Three small fittings on a palletizing robot share one thread, M12 × 1, and need a mount on plain steel surfaces. One mount should serve them all.

- Two are proximity switches, 35 mm long, fixed with an 18 mm lock nut. Their axes run parallel to the column's face, 20 mm off it. Where the mount stands, moving parts pass 50 mm off the face.
- The third is an air coupler that stands upright on the forearm's flat top, 100 mm wide. Its threaded stub is 11 mm long and must not touch the forearm. Hoses are plugged in by hand.
- The switches must be adjustable along their axes.
- Number needed: 360 a year.

A square plate can be welded on by its edge or lie flat, so one piece does both jobs. It is 40 × 40 mm with the thread in its middle. On edge, that puts a switch 20 mm off the column, and the plate ends 10 mm short of the moving parts.

The thickness of 12 mm comes from the coupler: its 11 mm stub ends 1 mm above the forearm. It also gives a switch twelve turns of thread, along which it is set before the nut locks it.

The lug is laser cut from S235 and tapped right through before welding. Once it lies flat on the forearm its hole is blind: even a bottoming tap leaves up to two turns unfinished, so the full thread could end 10 mm down and the 11 mm stub would jam before it seats. A short M12 × 1 screw keeps spatter out of the fine thread during welding, and a tap is run through it afterwards to clear it.

The model, in build123d:

```python
"""Tapped lug. M12 x 1, for a limit switch or the air coupler's foot."""

from build123d import *

SENSOR_D = 12
TAPPED_LUG = 40
TAPPED_LUG_T = 12
STANDING = (Align.CENTER, Align.CENTER, Align.MIN)
HANGING = (Align.CENTER, Align.CENTER, Align.MAX)


def on(points, z, way=Rot()):
    return [Pos(x, y, z) * way for x, y in points]


def holes(places, d, depth):
    with Locations(*places):
        Cylinder(d / 2, depth, align=HANGING, mode=Mode.SUBTRACT)


with BuildPart() as lug:
    Box(TAPPED_LUG, TAPPED_LUG, TAPPED_LUG_T, align=STANDING)
    holes(on([(0, 0)], TAPPED_LUG_T), SENSOR_D, TAPPED_LUG_T)

result = lug.part
```
